The hub connects a tool changer's arm to its shaft. It lies on the arm's outer face. Positions are from the shaft's axis, seen looking at the hub's outer side, x along the arm.

- Shaft: 40 mm. A bought locking ring, 40 x 65 x 20, grips it at any angle and presses outward on the hub.
- Arm: 97 mm wide, with M10 threads 20 deep at (42, 26) and (-42, -26).
- Torque: 247 N m one way and 208 the other, without slip.
- Lift force: 1.5 kN along the shaft.
- Two lock pins sit in 28 mm bores in the arm at (40, -24.5) and (-40, 24.5). The hub covers these bores and backs the pins' springs: 11 mm outside, 16 long when pressed, starting 2 mm inside the arm's face.
- Coolant mist and fine chips.
- 200 a year.

Torque passes from ring to hub to arm, and I let friction carry the last step, so nothing can work loose in a keyway. Two M10 screws of class 12.9, tightened to 83 N m, clamp with about 46 kN each. Their circle has a radius of 49.4 mm: 2 x 46,000 x 0.12 x 0.0494 = 545 N m, against 247. Both faces must be free of grease.

Each screw head presses on about 106 mm², which makes 434 MPa. That is far above the yield of mild steel, so I use 42CrMo4.

The hub is turned, 22 mm thick, with a 65 mm bore for the 20 mm ring. The rim is 134 mm across, because the pin bores reach 60.9 mm from the axis. Two milled flats bring it to the arm's 97 mm and still leave 16 mm of wall round the ring.

The pin bores also come in to 32.9 mm from the axis. At the arm's face, a 0.5 mm chamfer on the ring's bore would reach out to 33.0 mm and leave each pin bore open by 0.1 mm, and mist that gets past the ring could enter. The chamfer at that end is therefore 0.2 mm. It reaches 32.7 mm, so the hub covers the pin bores with 0.2 mm to spare. The ring goes in from the outer side, where the chamfer is 0.5 mm.

Pockets 12 mm wide and 14 deep hold the springs. Counterbores 11 mm deep leave 11 mm under the screw heads. The hub is tumbled and blackened.

The model, in CadQuery:

```python
"""Hub. z runs outward from the arm's face; x and y are the brief's.

HUB_SCREWS and LOCKS are listed as seen from the arm's other side, so their y changes sign below.
"""

import cadquery as cq

ARM_W = 97
HUB_D, HUB_FACE_D, HUB_T, HUB_RIM, HUB_SINK, HUB_SCREWS = 134, 120, 22, 12, 11, [(42, -26), (-42, 26)]
RING_D = 65
PLUNGER_Y = 24.5
LOCK_X = 40
LOCKS = [(LOCK_X, PLUNGER_Y), (-LOCK_X, -PLUNGER_Y)]
LOCK_POCKET_D = 12
LOCK_POCKET = 14

hub = (
    cq.Workplane("XZ")
    .polyline([
        (HUB_D / 2, 0),
        (HUB_D / 2, HUB_RIM),
        (HUB_FACE_D / 2, HUB_T),
        (RING_D / 2 + 0.5, HUB_T),
        (RING_D / 2, HUB_T - 0.5),
        (RING_D / 2, 0.2),  # a small chamfer here keeps the pin bores covered
        (RING_D / 2 + 0.2, 0),
    ])
    .close()
    .revolve(360, (0, 0, 0), (0, 1, 0))
    .intersect(cq.Workplane("XY").box(2 * HUB_D, ARM_W, HUB_T, centered=(True, True, False)))
)

hub = (
    hub.faces(">Z")
    .workplane(origin=(0, 0, HUB_T))
    .pushPoints([(x, -y) for x, y in HUB_SCREWS])
    .cboreHole(2 * 5.5, 2 * 8.75, HUB_SINK)
)

lock_pockets = (
    cq.Workplane("XY")
    .pushPoints([(x, -y) for x, y in LOCKS])
    .circle(LOCK_POCKET_D / 2)
    .extrude(LOCK_POCKET)
)

result = hub.cut(lock_pockets)
```
